- Raises a lamp with a radio above the deck of an unmanned float and leads its cable down inside.
- Datum: top face of the cover plate it stands on. The plate is 4 mm thick with a 24.5 mm hole; a nut M24 x 1.5, 12 mm high, holds from below.
- Lamp: 110 g, threaded M24 x 1.5 inside, 18 mm deep, seat 32 mm across. It should sit 100 to 200 mm up, clear of an aerial 70 mm tall.
- The cable's plug, 15.5 mm across, has to pass from end to end.
- Breaking seas push with about 40 N sideways, some 110 mm above the plate.
- Salt spray and immersion.
- Thirty a year.

The plug fixes the bore: 17 mm, straight through, drilled from both ends. The threads at top and bottom are given, so the tube's weakest place is the relief under the foot, 21.7 mm outside and 17 mm inside. There 40 N x 110 mm = 4.4 N m gives 7 MPa, so aluminium is ample.

I turn the mast from 6061 bar and hard anodise it against salt. The lamp sits 150 mm up. The 30 mm shaft widens by a cone to a 44 mm foot, which covers the plate's hole and spreads the tilt over the thin sheet.

The lower stud is 20 mm long: 4 mm for the plate, 12 for the nut and 4 to spare. The upper one is 16 mm, so the lamp seats on the shoulder before the thread bottoms. Reliefs at both shoulders let the threads run out.

CAD program (CadQuery, mm):

```python
"""Mast."""

import cadquery as cq

MAST_D = 30
MAST_FOOT = 44
MAST_H = 150
MAST_BORE = 17
STUD = 24
STUD_L = 20
MAST_OUT = [(STUD / 2 - 1.2, MAST_H + 16), (STUD / 2, MAST_H + 14.8), (STUD / 2, MAST_H), (MAST_D / 2, MAST_H), (MAST_D / 2, 34), (MAST_FOOT / 2, 8), (MAST_FOOT / 2, 0)]
MAST_STUD = [(STUD / 2 - 1.2, -STUD_L), (STUD / 2, 1.2 - STUD_L), (STUD / 2, 0)]
MAST_RELIEFS = [(21.7, MAST_H, MAST_H + 4), (21.7, -4, 0)]


def spin(profile, bore=0):
    """Revolves a profile about z, closed along the axis or a bore."""
    points = [*profile, (bore / 2, profile[-1][1]), (bore / 2, profile[0][1])]
    return cq.Workplane("XZ").polyline(points).close().revolve(360, (0, 0, 0), (0, 1, 0))


def groove(d, lo, hi):
    return spin([(40, lo), (40, hi)], d)


mast = spin(MAST_OUT, MAST_BORE).union(spin(MAST_STUD, MAST_BORE), clean=False)
for relief in MAST_RELIEFS:
    mast = mast.cut(groove(*relief), clean=False)

result = mast
```
